If a sheet-metal float on a sewer craft is torn open, this filling must still give at least 16 litres of buoyancy; fifteen are needed a year for the near side. Measured from the float's square stern end and its underside, the trough is 154 mm wide inside with its floor at 1.5; a stiffener reaches 28 in from the stern; and screw plates, screw tips and rivet tails hang below the lid, down to 110, while the lid's own flanges take 1.7 off each side of the trough, down to 100. The bow plate is a sloping plane: the float's outboard top edge is 1220 long, and from there the length grows inboard at 34 degrees and shrinks downward at 29. The filling goes in from above before the lid is closed, and may be soaked in sewage for hours.

Closed-cell foam keeps its buoyancy when it is wet, and a solid block needs no mould. I saw it from a slab, with one compound cut at the bow and a square end at the stern.

The section is 144 x 108 mm. That leaves 5 mm at each side of the trough, so the block clears the lid's flanges and sealant can hold it. Its top lies at 109.5 mm, just under the rivet tails.

It starts 32 mm from the stern, clear of the stiffener. The bow cut follows the plate's two angles, set back 6 mm along the length. The longest edge, inboard at the top, is about 1273 mm, and the shortest, outboard at the bottom, about 1116.

The volume is 144 x 108 x 1195 mm = 18.6 litres, against the 16 asked for. The slope makes the block handed.

The part in FreeCAD (millimetres):

```python
"""Near core."""

import math
import FreeCAD as App
import Part
from FreeCAD import Vector

FLOAT_L = 1220
FLOAT_W = 157
FLOAT_H = 128
BOW_SWEEP, BOW_RAKE = 34, 29
SKIN = 1.5
CORE_W, CORE_H, CORE_END, CORE_SETBACK = 144, 108, -32, 6


def tan(degrees):
    return math.tan(math.radians(degrees))


def bow_x(y, z):
    """Where a float's bow plane lies, in the float's frame."""
    return -FLOAT_L - (FLOAT_W / 2 - y) * tan(BOW_SWEEP) + (FLOAT_H - z) * tan(BOW_RAKE)


def make_far_core():
    start = bow_x(-FLOAT_W, FLOAT_H)
    core = Part.makeBox(CORE_END - start, CORE_W, CORE_H, Vector(start, -CORE_W / 2, SKIN))
    # Everything forward of the bow plane, set back into the float, goes
    corners = [(-FLOAT_W, -FLOAT_H), (FLOAT_W, -FLOAT_H), (FLOAT_W, 2 * FLOAT_H), (-FLOAT_W, 2 * FLOAT_H)]
    points = [Vector(bow_x(y, z) + CORE_SETBACK, y, z) for y, z in corners]
    bow = Part.Face(Part.makePolygon(points + points[:1]))
    return core.cut(bow.extrude(Vector(-FLOAT_L, 0, 0)))


piece = make_far_core()

result = piece.mirror(Vector(0, 0, 0), Vector(0, 1, 0))
Part.show(result)
```
